The installer's earth wires meet at one point on a transformer's sheet-steel base, just inside the front cover. We need 1,000 connectors a year.

- It takes four wires, each 14 to 2 AWG: supply earth, load earth, electrode conductor and neutral bonding jumper. Each must come loose without disturbing the others.
- An M10 x 16 set screw with a 7 mm dog point, 2.5 mm long, clamps each wire from above.
- The base is 1.5 mm galvanised steel, bare under the connector. It has two 6.4 mm holes, 100 mm apart across the width, for M6 bolts with 18 mm washers.
- The base's front wall is 23.5 mm ahead of these holes; air slots, which must stay open, begin 16 mm behind.
- An earth fault sends 1.0 kA through it for 2 s.
- The air is damp and reaches 40 °C.

Four separate clamps on a common conductor make a simple bar: 120 mm long, 18 mm deep and 22 mm high. It is sawn from extruded rectangular aluminium, drilled, tapped and tinned. Grade 6101-T6 combines good conduction with a firm thread, and the tin keeps oxide from the contacts.

The wire bores are 8.2 mm, to pass 2 AWG, and run front to back. At 20 mm pitch they leave 10 mm of metal between neighbouring M10 threads. The height gives each screw 8.9 mm of thread above its bore. An 8.5 mm pilot reaches the bore's floor, so the dog point can trap the thinnest wire.

Two end bolts press the bar onto the bare zinc and keep it from turning. The 18 mm depth matches the washers and ends 7 mm short of the air slots. Through a wire's hole about 156 mm2 of metal remains, so a fault gives a mild 1,000/156 = 6.4 A/mm2.

CAD program (CadQuery, mm):

```python
"""Earth bar."""

import cadquery as cq

STUD_HOLE = 6.4  # for the M6 bolts that hold the bar to the base
LUG_W = 20
LUG_H = 22
LUG_BARREL = 18
LUG_BORE = 8.2
LUG_BORE_Z = 9
LUG_SCREW = 10
LUG_THREAD_Z, LUG_PILOT, LUG_PILOT_Z = 7, 8.5, 4.5  # where the thread and its drilled hole end
EARTH_WAYS = 4  # supply earth, load earth, electrode conductor and bonding jumper
EARTH_BAR_L, EARTH_BOLT_PITCH = (EARTH_WAYS + 2) * LUG_W, (EARTH_WAYS + 1) * LUG_W


def row(pitch, count):
    return [(i - (count - 1) / 2) * pitch for i in range(count)]


def wire_ways(body, ways, y):
    """Cuts a row of wire bores, each with the tapped hole of its screw, in the body."""
    bores = (
        cq.Workplane("XZ", origin=(0, y, 0))
        .pushPoints([(x, LUG_BORE_Z) for x in row(LUG_W, ways)])
        .circle(LUG_BORE / 2)
        .extrude(LUG_BARREL / 2, both=True)
    )
    body = body.cut(bores)
    for z, d in ((LUG_THREAD_Z, LUG_SCREW), (LUG_PILOT_Z, LUG_PILOT)):
        screws = (
            cq.Workplane("XY", origin=(0, 0, z))
            .pushPoints([(x, y) for x in row(LUG_W, ways)])
            .circle(d / 2)
            .extrude(LUG_H)
        )
        body = body.cut(screws)
    return body


bar = (
    cq.Workplane("XY")
    .box(EARTH_BAR_L, LUG_BARREL, LUG_H, centered=(True, True, False))
    .faces(">Z")
    .workplane()
    .pushPoints([(x, 0) for x in row(EARTH_BOLT_PITCH, 2)])
    .hole(STUD_HOLE)
)

result = wire_ways(bar, EARTH_WAYS, 0)
```
